- Carries a driven sprocket outside a firefighting robot's hull, and brings it the reducer's torque.
- Distances from the hull's outer face, outward positive.
- Two roller bearings, bore 35 mm, at 0 to 17 and 31 to 48, with a spacer between; a circlip holds them from inside.
- Seal lips run on a pressed wear sleeve for a 40 mm shaft, at 49.5 to 60.
- The housing's skirt, bore 89 mm, reaches from 60 to 71 and forms a labyrinth.
- Sprocket: back face at 72.3, 25.4 thick, bore 40 mm, six M8 screws on a 64 mm circle.
- Reducer: hollow shaft, bore 30 mm, from −6.5 to −52.5, keyway for an 8 × 7 × 40 key.
- Torque 160 N m, peak 280. Radial load up to 5.9 kN at 85; kerb knocks treble it.
- Mud and water outside the seal.
- 40 a year.

Bending is worst at the outer bearing: 5.9 kN × 45.5 mm = 268 N m, or 64 MPa in the 35 mm journal. A kerb knock makes that about 190 MPa, so I choose heat-treated 42CrMo4.

The peak torque pushes the key with 280 / 0.015 = 18.7 kN. Over 32 mm of straight flank, 3 mm high, that is 195 MPa, so the full 40 mm key is needed.

Diameters step up from inside to outside: 30 for the reducer, 35 for the bearings, 40 for the wear sleeve. All three go on from the inner end, and the step at 48 mm stops the bearings.

An 88 mm flange, turned in one piece with the shaft, leaves 0.5 mm inside the skirt. Its 10.3 mm thickness takes the M8 threads. A 39.95 mm spigot centres the sprocket, so the screws only clamp. The shaft is turned from bar, and the seats for bearings and sleeve are ground.

The model, in FreeCAD:

```python
"""Drive shaft."""

import math
import FreeCAD as App
import Part
from FreeCAD import Vector

SLIP = 0.05
M5 = 0.01
TRACK_Y = 275
SPROCKET_T = 25.4
HUB_D = 88
WHEEL_PCD = 64
WHEEL_SCREWS = 6
WHEEL_PILOT = 40
HULL_Y = 190
JOURNAL = 35
BEARING_W = 17
BEARING_GAP = 14
SEAL_SHAFT = 40
HUB_AT = 62
BEARING_END = 2 * BEARING_W + BEARING_GAP
SPROCKET_AT = TRACK_Y - HULL_Y - SPROCKET_T / 2
STUB_D, STUB_END, STUB_KEY_AT = 30, -52, -30
X = Vector(1, 0, 0)
Z = Vector(0, 0, 1)


def polar(radius, angle):
    return radius * math.cos(math.radians(angle)), radius * math.sin(math.radians(angle))


def ring_of(pcd, count, start=0):
    return [polar(pcd / 2, start + k * 360 / count) for k in range(count)]


def half_section(*points):
    """The section of a turned piece: its corners as (diameter, z) or (diameter, z, chamfer)."""
    plain = [Vector(p[0] / 2, 0, p[1]) for p in points]
    outline = []
    for k, point in enumerate(points):
        if len(point) > 2:
            for n in (plain[k - 1], plain[(k + 1) % len(plain)]):
                outline.append(plain[k] + (n - plain[k]).normalize() * point[2])
        else:
            outline.append(plain[k])
    return Part.Face(Part.makePolygon(outline + [outline[0]]))


def groove(diameter, floor, z, width):
    """Four corners of a half section, with z rising."""
    return (diameter, z), (floor, z), (floor, z + width), (diameter, z + width)


def drill(piece, z, spots, diameter, depth):
    """Holes down from height z of the piece."""
    return piece.cut([Part.makeCylinder(diameter / 2, depth, Vector(x, y, z - depth)) for x, y in spots])


def key_seat(piece, diameter, z, length, width, depth):
    """A round-ended seat along the shaft, on its +x side and centred at z."""
    floor = diameter / 2 - depth
    r = width / 2
    low, high = z - length / 2, z + length / 2
    a, b = Vector(floor, -r, low + r), Vector(floor, r, low + r)
    c, d = Vector(floor, r, high - r), Vector(floor, -r, high - r)
    seat = Part.Wire([
        Part.Arc(a, Vector(floor, 0, low), b).toShape(),
        Part.LineSegment(b, c).toShape(),
        Part.Arc(c, Vector(floor, 0, high), d).toShape(),
        Part.LineSegment(d, a).toShape(),
    ])
    return piece.cut(Part.Face(seat).extrude(X * (depth + 1)))


WHEEL_HOLES = ring_of(WHEEL_PCD, WHEEL_SCREWS, 30)


def wheel_shaft(*inner_end):
    top = SPROCKET_AT + SPROCKET_T - 1
    section = half_section(
        *inner_end, *groove(JOURNAL + M5, 33, -1.6, 1.6), (JOURNAL + M5, BEARING_END), (SEAL_SHAFT, BEARING_END, 0.8), (SEAL_SHAFT, HUB_AT, 1.5),
        (HUB_D, HUB_AT, 0.5), (HUB_D, SPROCKET_AT, 0.5), (WHEEL_PILOT - SLIP, SPROCKET_AT), (WHEEL_PILOT - SLIP, top, 1),
        (24, top, 1), (24, top - 6), (0, top - 6))
    shaft = section.revolve(Vector(0, 0, 0), Z, 360)
    return drill(shaft, SPROCKET_AT, WHEEL_HOLES, 8, SPROCKET_AT - HUB_AT)


shaft = wheel_shaft((0, STUB_END), (STUB_D, STUB_END, 1), (STUB_D, -5), (JOURNAL + M5, -5, 1))
shaft = key_seat(shaft, STUB_D, STUB_KEY_AT, 40, 8, 4)  # DIN 6885

result = shaft
Part.show(result)
```
